- Centre trim of a robot wheel, which also anchors the screws that hold the wheel's two halves together.
- Heights run outboard from the wheel's middle. It sits in a round recess with its floor at 2.4 mm, about 21.9 mm in radius at height 11, and open at 18.5 mm.
- Three 2.9 mm tapping screws come up through the floor at 14 mm radius, 120 degrees apart, with their tips at 10.6 mm.
- The wheel's hub, 11.6 mm across, rises to 5.6 mm. A screw with a 4.75 mm head sits on it and must go in and out with this piece fitted.
- The screws resist about 2 N of axial push from the rollers, reversing.
- It should look like a spoked wheel and stay behind the wheel's face.
- 6,000 a year, for schools.

The screws settle the back of this piece. Three bosses stand down to the recess floor, so tightening clamps the wheel halves against solid plastic and does not bow the trim. Each has a 2.3 mm pilot, 8.8 mm deep. The screws reach 8.2 mm in and cannot bottom. Less the 0.4 mm lead-in and about 2.3 mm of point, 5.5 mm of full thread bites, ample for 2 N. About 1.8 mm of wall surrounds the pilot, enough for a tapping screw in ABS.

The disc is 21.5 mm in radius, which leaves 0.4 mm in the recess, and its rim ends at 16.3 mm, behind the wheel's face. A 6 mm centre hole passes the hub screw and its driver.

The front is for looks: five swept, split spokes, facets round the hole and a ring of dimples. The windows between the spokes are pockets over a closed back 1.4 mm thick, so the wheel's inside stays hidden and the mould draws straight. The rim is grooved from behind to thin it. A polished cavity gives the gloss.

The model, in CadQuery:

```python
"""Right-hand insert."""

from math import cos, radians, sin, tan
import cadquery as cq

drum_wall = 2.4
floor_t, drum_draft = drum_wall, 1
screws_per_wheel = 3
screw_circle = 14
screw_pilot = 2.3
lead_in = 0.4
least_draft = 0.5
root_round = 0.8
insert_r, insert_rim_r, insert_slope = 21.5, 18.6, 1
insert_z0, insert_floor_z, spoke_z, insert_z1 = 11.2, 12.6, 15, 16.3
insert_hole = 6
cup_r, cup_h, cup_slope, cup_angle = 4.2, 1, 35, 66  # five facets round the hole, one between each two spokes
insert_boss, insert_pilot_l = 6.2, 8.8
insert_groove = [(18.4, insert_z0), (20.1, insert_z0), (19.9, 14.2), (18.7, 14.2)]  # cores out the rim
spokes, spoke_angle, window_draft = 5, 16, 8
window = [(0.4, 5.4), (15.4, 7.6), (13.2, 11.2), (5.2, 13.6)]
scoop = [(5, 4.2, spoke_z), (16.2, 6.2, spoke_z), (17.3, 0.6, spoke_z), (13.6, 3.6, insert_floor_z)]
facet = [(6.4, 14.4, spoke_z), (7.2, 15.9, spoke_z), (12.6, 12, spoke_z), (7.6, 14.6, 14)]
dimples, dimple_circle, dimple_d, dimple_h = 20, 20, 1.2, 0.3


def lean(length, angle):
    return length * tan(radians(angle))


def turned(*points):
    """A solid of revolution about z, from (radius, z) points."""
    return cq.Workplane("XZ").polyline(points).close().revolve(360, (0, 0, 0), (0, 1, 0))


def tetrahedron(points):
    """A solid with four corners."""
    faces = [
        cq.Face.makeFromWires(cq.Wire.makePolygon([cq.Vector(*p) for p in points[:i] + points[i + 1:]], close=True))
        for i in range(4)
    ]
    return cq.Workplane(obj=cq.Solid.makeSolid(cq.Shell.makeShell(faces)))


def ring(body, count, radius=0, start=0):
    """Copies of a body, evenly spaced about z."""
    return (
        cq.Workplane("XY")
        .polarArray(radius, start, 360, count)
        .eachpoint(lambda loc: body.val().moved(loc))
    )


def make_right_insert():
    """Five swept, split spokes over a closed back. Its bosses take the screws that hold the two plates together."""
    plate = turned(
        (insert_hole / 2, insert_z0),
        (insert_r, insert_z0),
        (insert_r - lean(insert_z1 - insert_z0, drum_draft), insert_z1),
        (insert_rim_r, insert_z1),
        (insert_rim_r - insert_slope, spoke_z),
        (insert_hole / 2 + lead_in, spoke_z),
    ).cut(turned(*insert_groove))

    opening = (
        cq.Workplane("XY", origin=(0, 0, spoke_z))
        .polyline(window)
        .close()
        .extrude(insert_floor_z - spoke_z, taper=window_draft)
    )
    for tool in (opening, tetrahedron(scoop), tetrahedron(facet)):
        plate = plate.cut(ring(tool, spokes, start=spoke_angle))

    corner_r = cup_r / cos(radians(180 / spokes))
    corner_angles = [radians(cup_angle + 360 / spokes * i) for i in range(spokes)]
    cup = (
        cq.Workplane("XY", origin=(0, 0, spoke_z))
        .polyline([(corner_r * cos(a), corner_r * sin(a)) for a in corner_angles])
        .close()
        .extrude(-cup_h, taper=cup_slope)
    )
    plate = plate.cut(cup)

    dimple = turned(
        (0, insert_z1 - dimple_h),
        (dimple_d / 4, insert_z1 - dimple_h),
        (dimple_d / 2, insert_z1),
        (0, insert_z1),
    )
    plate = plate.cut(ring(dimple, dimples, dimple_circle))

    boss_l = insert_z0 - floor_t
    boss = turned(
        (0, floor_t),
        (insert_boss / 2 - lean(boss_l, drum_draft), floor_t),
        (insert_boss / 2, insert_z0),
        (0, insert_z0),
    )
    plate = (
        plate.union(ring(boss, screws_per_wheel, screw_circle))
        .edges("%CIRCLE")
        .filter(lambda edge: abs(edge.radius() - insert_boss / 2) < 0.001 and abs(edge.Center().z - insert_z0) < 0.001)
        .fillet(root_round)
    )

    bottom = screw_pilot / 2 - lean(insert_pilot_l, least_draft)
    pilot = turned(
        (0, 0),
        (screw_pilot / 2 + lead_in, 0),
        (screw_pilot / 2, lead_in),
        (bottom, insert_pilot_l),
        (0, insert_pilot_l),
    ).translate((0, 0, floor_t))
    return plate.cut(ring(pilot, screws_per_wheel, screw_circle))


result = make_right_insert()
```
